- Job: a threaded port in the wall of a vacuum vessel. One takes the pump's pipe, one a thermocouple, one a relief valve.
- All three screw in with half-inch pipe threads (G1/2 or R1/2), which enter by 14 at most.
- Thermocouple and relief valve seal on a flat ring, 28.6 outside and 2.3 thick, under a hexagon of 27. The thermocouple's sheath, 14 in diameter, passes right through.
- The port sits over a 22 mm hole in plate 6.35 thick, or 8 thick in the lid. Datum: the plate's outer face.
- Stiffening bars stand 25 from the datum. One runs 30 from the thermocouple's axis, and a spanner must turn above it.
- Inside the side wall, the furnace lining is lowered past with 5.5 to spare, so nothing may project there.
- Pressure: full vacuum to 0.2 bar above atmosphere, without leaks.
- Quantity: 180 a year.

One turned weld socket in S235 serves all three ports, because they share the thread.

- **Outside 30:** with 0.5 chamfers the mouth keeps a flat 29 across, just enough for the 28.6 sealing ring. It also leaves 4.5 of wall round the thread.
- **Length 24:** with the 2.3 ring on top, the hexagon starts 26.3 from the plate. That clears the 25 mm bars, so a spanner can pass over them.
- **Thread 19 deep:** 14 for the mating thread and 5 for the tap to run out.
- **Bore 16:** passes the 14 mm sheath with 1 a side.
- **Spigot 21.8 x 6:** centres the socket in its 22 hole while it is welded. At 6 long it stays within the thinnest plate, 6.35, and leaves the inside clear for the lining.

The thread and the flat mouth are masked when the vessel is painted, because the sealing ring needs bare metal under it.

The model, in FreeCAD:

```python
"""Socket."""

import FreeCAD as App
import Part
from FreeCAD import Vector

G1_2 = (20.955, 1.814)
EDGE = 0.5
SOCKET = (30, 24, 22, 16, 19)
SPIGOT_L = 6
size = SOCKET
thread = G1_2

outside, length, spigot, bore, tapped = size
boss = Part.makeCylinder(outside / 2, length)
boss = boss.fuse(Part.makeCylinder(spigot / 2 - 0.1, SPIGOT_L, Vector(0, 0, -SPIGOT_L)))
boss = boss.removeSplitter()
ends = [
    e for e in boss.Edges
    if abs(e.CenterOfMass.z - length) < 1e-4 or abs(e.CenterOfMass.z + SPIGOT_L) < 1e-4
]
boss = boss.makeChamfer(EDGE, ends)
boss = boss.cut(Part.makeCylinder(bore / 2, length + SPIGOT_L + 2, Vector(0, 0, -SPIGOT_L - 1)))
boss = boss.cut(Part.makeCylinder(thread[0] / 2, tapped + 1, Vector(0, 0, length - tapped)))

result = boss
Part.show(result)
```
